Driven link of a drawing arm, from shoulder to elbow; 150 a year. Origin: shoulder axis, link's underside; x toward the elbow at x = 160.

- Spindle from below, 29.97 mm across, top at z = 1.5, with four M2.5 threads at radius 12.3, 45° off the x axis. A bearing flange, 16.5 across, stands 1.2 above it.
- A second shaft's flange, 28 across, turns overhead from z = 5.5; its link from z = 8.
- Elbow: this link holds the outer rings of two flanged bearings, 20 x 27 x 4, flange 28.5 x 0.8, one from each side. They must not touch.
- A fixed stop of 7 mm diameter rises to z = 3 at radius 25, 235° from straight ahead. The link swings from -22° to 132° and must stop 2° beyond.
- A 4 mm pin must stand 4 mm above the top at x = 25.
- Load: 0.7 N m bending, 0.95 N m drive torque.

Accuracy between the two axes and stiffness decide here, so the link is milled from 6061 plate. Spindle socket and elbow seat are cut in one set-up.

Two bearings with 3.2 mm inside the eye, kept 0.5 mm apart, need 6.9 mm. The plate is 6.5 mm thick, and a 30 mm land under the elbow adds the last 0.4, which saves weight elsewhere.

The stop runs in an arc groove, 7.5 mm wide and 3.5 mm deep, whose centre line spans 156.9°: the 154° of swing and 2° at each end, less 0.57° at each end for the stop's play. The groove is 0.5 mm wider than the stop, which lets the link run on by 0.25 mm, or 0.57°, at each end: with a centre line of the full 158° it would stop 2.6° beyond its swing, not 2°. The groove reaches a radius of 28.75 mm, so the shoulder end gets a radius of 31. From there the link tapers to 20 at the elbow.

On top, a recess of 32 x 2 mm clears the overhead flange by 1 mm and takes the countersunk spindle screws. The spindle enters 1.5 mm deep and is centred there. Beside the recess 30 mm of full thickness remains, where the bending stress is only 700 / (30 x 6.5² / 6) = 3.3 MPa. The moment reaches the spindle through the recess floor, which is 6.5 - 2 - 1.5 = 3 mm thick over the socket. Even if only the front half of the socket's rim, 30 mm across, carries it, the stress there is 700 / (30 x 3² / 6) = 16 MPa, far below the 240 MPa at which 6061-T6 yields.

CAD program (FreeCAD, mm):

```python
"""Left upper link."""

import FreeCAD as App
import Part
from FreeCAD import Vector
from math import acos, cos, degrees, radians, sin

CLEARANCE = {2: 2.4, 2.5: 2.9, 3: 3.4}
SINK = 2.24  # ISO 10642 head, in thread diameters
EDGE = 0.5  # chamfer on plates and links
LEAD = 0.3  # lead-in on seats and pilots
PRESS = 0.02
F6704 = (20, 27, 4, 28.5, 0.8)
F6706 = (30, 37, 4, 39, 1)
SPINDLE_SCREW_R = 12.3
SPINDLE_SOCKET, SPINDLE_CLEARANCE, LINK_RECESS, LINK_RECESS_DEPTH = 1.5, 17.2, 32, 2
STOP_R = 25
STOP_D = 4
BUFFER_D = 7  # across the fixed stop
STOP_GROOVE = 7.5
STOP_DEPTH = 3.5
OVERRUN = 2
COVER_STOP_ANGLE = 235
UPPER_LINK = 160
LINK_T = 6.5
LINK_R = 20
BOSS_R = 31
EYE_LAND, EYE_DROP = 30, 0.4  # a land under the elbow's eye keeps the rings of its two bearings apart
HALF_OPEN = 8
SHOULDER_IN, SHOULDER_OUT = -30, 124
Z = Vector(0, 0, 1)
DOWN = Vector(0, 0, -1)


def polar(r, angle, about=Vector(0, 0, 0)):
    return about + Vector(r * cos(radians(angle)), r * sin(radians(angle)), 0)


def circle_of(r, count, start=0):
    return [polar(r, start + k * 360 / count) for k in range(count)]


def on_z(points, z):
    return [Vector(p.x, p.y, z) for p in points]


def drill(part, d, depth, places, way=Z):
    """Bores that run from each place into the face that looks along way."""
    for place in places:
        part = part.cut(Part.makeCylinder(d / 2, depth, place, way * -1))
    return part


def chamfer_mouth(part, d, size, places, way=Z):
    for place in places:
        part = part.cut(Part.makeCone(d / 2 + size, d / 2, size, place, way * -1))
    return part


def seat(part, d, depth, places, way=Z):
    """A fitted bore with its lead-in."""
    part = drill(part, d, depth, places, way)
    return chamfer_mouth(part, d, LEAD, places, way)


def countersink(part, m, depth, places):
    part = drill(part, CLEARANCE[m], depth, places)
    return chamfer_mouth(part, CLEARANCE[m], (SINK * m - CLEARANCE[m]) / 2, places)


def break_edges(part, size=EDGE):
    """Chamfers the outline of a plate on both faces."""
    outline = [e for e in part.Edges if abs(e.Vertexes[0].Z - e.Vertexes[-1].Z) < 1e-6]
    return part.makeChamfer(size, outline)


def arc_groove(r, angles, width):
    start, end = angles
    middle = (start + end) / 2
    inner, outer = r - width / 2, r + width / 2
    return Part.Face(Part.Wire([
        Part.Arc(polar(outer, start), polar(outer, middle), polar(outer, end)).toShape(),
        Part.Arc(polar(outer, end), polar(width / 2, end + 90, polar(r, end)), polar(inner, end)).toShape(),
        Part.Arc(polar(inner, end), polar(inner, middle), polar(inner, start)).toShape(),
        Part.Arc(polar(inner, start), polar(width / 2, start - 90, polar(r, start)), polar(outer, start)).toShape(),
    ]))


SPINDLE_SCREWS = circle_of(SPINDLE_SCREW_R, 4, 45)
ELBOW_EYE = LINK_T + EYE_DROP
STOP_PLAY = degrees((STOP_GROOVE - BUFFER_D) / 2 / STOP_R)  # the link runs on by this much at each end of the groove
LEFT_GROOVE = (COVER_STOP_ANGLE - HALF_OPEN - SHOULDER_OUT - OVERRUN + STOP_PLAY, COVER_STOP_ANGLE - HALF_OPEN - SHOULDER_IN + OVERRUN - STOP_PLAY)


def upper_link_outline():
    elbow = Vector(UPPER_LINK, 0, 0)
    tangent = degrees(acos((BOSS_R - LINK_R) / UPPER_LINK))
    boss_top, boss_bottom = polar(BOSS_R, tangent), polar(BOSS_R, -tangent)
    elbow_top, elbow_bottom = polar(LINK_R, tangent, elbow), polar(LINK_R, -tangent, elbow)
    return Part.Face(Part.Wire([
        Part.Arc(boss_top, polar(BOSS_R, 180), boss_bottom).toShape(),
        Part.LineSegment(boss_bottom, elbow_bottom).toShape(),
        Part.Arc(elbow_bottom, polar(LINK_R, 0, elbow), elbow_top).toShape(),
        Part.LineSegment(elbow_top, boss_top).toShape(),
    ]))


def bearing_eye(part, x, bearing, length=LINK_T):
    part = seat(part, bearing[1] - PRESS, length, [Vector(x, 0, LINK_T)])
    return chamfer_mouth(part, bearing[1] - PRESS, LEAD, [Vector(x, 0, LINK_T - length)], DOWN)


def elbow_eye(part, x):
    """The lower bearing's flange lies on a land under the link."""
    land = Part.makeCylinder(EYE_LAND / 2, EYE_DROP, Vector(x, 0, -EYE_DROP))
    part = part.fuse(land).removeSplitter()
    return bearing_eye(part, x, F6704, ELBOW_EYE)


link = upper_link_outline().extrude(Z * LINK_T)
link = break_edges(link)
link = elbow_eye(link, UPPER_LINK)
link = drill(link, SPINDLE_CLEARANCE, LINK_T, [Vector(0, 0, LINK_T)])
link = seat(link, F6706[0], SPINDLE_SOCKET, [Vector(0, 0, 0)], DOWN)
link = drill(link, LINK_RECESS, LINK_RECESS_DEPTH, [Vector(0, 0, LINK_T)])
link = countersink(link, 2.5, LINK_T - LINK_RECESS_DEPTH, on_z(SPINDLE_SCREWS, LINK_T - LINK_RECESS_DEPTH))
link = link.cut(arc_groove(STOP_R, LEFT_GROOVE, STOP_GROOVE).extrude(Z * STOP_DEPTH))  # runs on the fixed stop
link = drill(link, STOP_D - PRESS, LINK_T, [Vector(STOP_R, 0, LINK_T)])

result = link
Part.show(result)
```
